- Turns a potentiometer with a servo's output gear, with no play between them.
- Datum: the gear's lower end face on its axis, z up, mm.
- Nest in the steel gear: 3.0 x 3.8, corners R0.5, open at z 0, floor at z 7.6. The part stays in it for good.
- Potentiometer blade: 1.57 thick along the nest's long side, 2.5 wide, from z -0.2 to 2.5. The gear is lowered onto it blind.
- Motion: 95° each way; load is only the potentiometer's friction.
- Surroundings: grease, warmth from a nearby motor.
- Quantity: 3,000 a year.

Two spring jaws take up the play that a plain slot would leave. They are moulded 1.41 mm apart, so the 1.57 mm blade opens each by 0.08 mm. An opened jaw bears on the inner edge of its grip, 3.2 mm from the root. In a 0.85 mm thick jaw that is a strain of 1.5 x 0.85 x 0.08 / 3.2², about 1.0 %, which acetal bears in grease.

The jaws measure 3.4 mm over their backs, leaving 0.2 mm a side in the nest to spring, but only 0.13 mm at its rounded corners. The tips open by 0.08 x (1 + 1.5 x 1.2 / 3.2), about 0.125 mm, which leaves less than 0.01 mm, too little for moulding tolerance: as drawn, some jaws will touch the corners and stiffen. The jaws must get a 0.2 mm chamfer along both outer edges of their backs, which gives them almost 0.2 mm there too. Their mouth flares to 2.2 mm and turns the blade into line during blind assembly.

The root is 3 mm long and 0.08 mm oversize, so it holds by its press fit. The slot runs straight through the part. An injection mould that opens along it needs no side core.

The part in CadQuery (millimetres):

```python
"""Sensor coupler. The jaws point down, and are drawn as moulded, closer than the blade.

z 0 is at the tips of the jaws, 0.2 above the gear's lower end face.
"""

import cadquery as cq

LEAD_IN = 0.3
NEST_W = 3
NEST_L = 3.8
NEST_CORNER = 0.5
COUPLER_L, COUPLER_PRESS = 7.4, 0.08
JAW_L, JAW_W, JAW_T, JAW_SLOT = 4.4, 2.5, 0.85, 1.7
JAW_GRIP, JAW_GRIP_L, JAW_MOUTH = 1.41, 1.2, 0.4

back, slot, grip = JAW_SLOT / 2 + JAW_T, JAW_SLOT / 2, JAW_GRIP / 2
coupler = (
    cq.Workplane("XY")
    .workplane(offset=JAW_L)
    .rect(NEST_W + COUPLER_PRESS, NEST_L + COUPLER_PRESS)
    .extrude(COUPLER_L - JAW_L)
    .edges("|Z")
    .fillet(NEST_CORNER + COUPLER_PRESS / 2)
    .faces(">Z")
    .edges()
    .chamfer(LEAD_IN)
)
jaw = (
    cq.Workplane("YZ")
    .polyline([
        (back, 0),
        (back, JAW_L),
        (slot, JAW_L),
        (slot, JAW_GRIP_L + JAW_MOUTH),
        (grip, JAW_GRIP_L),
        (grip, JAW_MOUTH),
        (grip + JAW_MOUTH, 0),
    ])
    .close()
    .extrude(JAW_W / 2, both=True)
)

result = coupler.union(jaw).union(jaw.mirror("XZ"))
```
